- Job: to guard a motor's three supply leads where they run along a drone's arm.
- Datum: the arm's flat upper face and its centre line, with distances outward from the aircraft's centre.
- The leads are 2.3 mm in diameter and lie side by side at 2.4 mm pitch. They can be threaded through before they are soldered.
- The arm is at least 13.5 mm wide here.
- Room along the arm: outward to 180 mm, where the motor's own sleeve begins. Inward, the leads must be free to rise; at 64 mm they already lie 5.8 mm above the arm.
- Loads: propeller wash and handling only. No holes may be made in the arm.
- Open to sun and damp.
- Four on each aircraft, 200,000 a year.

The section is the same all along, so this is an extrusion sawn to length, with no mould to pay for. ASA keeps its strength and colour in sunlight.

Three leads side by side take 2 × 2.4 + 2.3 = 7.1 mm. The room inside is 8 × 2.8 mm, so they slide through but can't cross over. With 1 mm walls the duct measures 10 × 4.8 mm and stays well inside the arm's edges.

I close it with a floor instead of leaving a channel. Two 1 mm edges would give tape almost nothing to hold, while the floor gives 10 × 66 = 660 mm², and the arm needs no holes. The 66 mm length leaves the leads free at both ends, to rise toward the body and to enter the motor's sleeve. The upper edges are bevelled by 0.5 mm.

CAD program (CadQuery, mm):

```python
"""Lead cover. x runs outward along the arm from the cover's inner end, 82 mm from the aircraft's centre; z = 0 is the arm's upper face."""

import cadquery as cq

COVER_L = 66
COVER_W = 10
COVER_H = 4.8
COVER_WALL = 1

# The duct's outline and its room.
cover = (
    cq.Workplane("YZ", origin=(0, 0, COVER_H / 2))
    .rect(COVER_W, COVER_H)
    .rect(COVER_W - 2 * COVER_WALL, COVER_H - 2 * COVER_WALL)
    .extrude(COVER_L)
    .edges("|X and >Z")
    .chamfer(COVER_WALL / 2)
)

result = cover
```
